This is the floor of a bracket that hangs a vacuum gripper head from a gantry; we need 20 a year. From its centre, with y lengthwise, two 6 mm aluminium side plates, 258 mm long, stand on it with inner faces at x = ±40.3. Two 10 mm aluminium cross walls stand between them, centred at y = ±118. Below hangs a plate, pulled up by M12 bolts at (0, ±90) with 6.25 kN each, and pushed off by four screws at (±36, ±88) that bear on hardened buttons with 8 mm stems. Two 8 mm dowels at (0, ±45) must stay fixed in this part. The payload adds 980 N, and the hall is dry.

The neighbours are aluminium plate, so I weld the floor to them and cut it from 10 mm 6061-T6 by laser. At 104 x 258 mm it leaves a ledge of 5.7 mm outside the side plates and 6 mm outside the cross walls, enough for 5 mm fillets.

Each bolt bends the floor between two buttons 72 mm apart: 6.25 kN x 72 / 4 = 112 N m. Between the central hole and the end, less the bolt and dowel holes, 74.5 mm of width remains, which gives about 90 MPa without help from the side plates. That is why I keep 10 mm.

The six holes for dowels and button stems are 7.98 mm for a press fit. The laser leaves them out: they are drilled 7.8 mm and reamed after welding, because the heat would move them and a reamer only follows its hole. The bolts get 13.5 mm clearance. A 66 mm hole in the middle saves weight.

CAD program (FreeCAD, mm):

```python
"""Bracket base."""

import FreeCAD as App
import Part
from FreeCAD import Vector

CLEAR = {5: 5.5, 6: 6.6, 10: 11, 12: 13.5}  # clearance holes
MOUTH = 0.3  # countersink round a hole
THICK = 10
DRAW_BOLTS = [(0, -90), (0, 90)]
LEVEL_SCREWS = [(s * 36, t * 88) for t in (-1, 1) for s in (-1, 1)]
DOWEL_D = 8
DOWELS = [(0, -45), (0, 45)]
DOWEL_PRESS = DOWEL_D - 0.02
BRACKET_L = 258
BASE_W = 104
BASE_HOLE = 66


def hole(x, y, d, depth, mouth=MOUTH):
    """The cutter of a hole that goes up from the underside, countersunk at its mouth."""
    origin = Vector(x, y, 0)
    drill = Part.makeCylinder(d / 2, depth, origin)
    return drill.fuse(Part.makeCone(d / 2 + mouth, d / 2, mouth, origin))


base = Part.makeBox(BASE_W, BRACKET_L, THICK, Vector(-BASE_W / 2, -BRACKET_L / 2, 0))
base = base.makeFillet(2, [e for e in base.Edges if abs(e.BoundBox.ZLength - THICK) < 0.01])
for x, y in DRAW_BOLTS:
    base = base.cut(Part.makeCylinder(CLEAR[12] / 2, THICK, Vector(x, y, 0)))
base = base.cut(Part.makeCylinder(BASE_HOLE / 2, THICK))  # lightening hole
for x, y in DOWELS + LEVEL_SCREWS:
    base = base.cut(hole(x, y, DOWEL_PRESS, THICK))  # for the dowels that clock the main plate and for the rest buttons

result = base.removeSplitter()
Part.show(result)
```
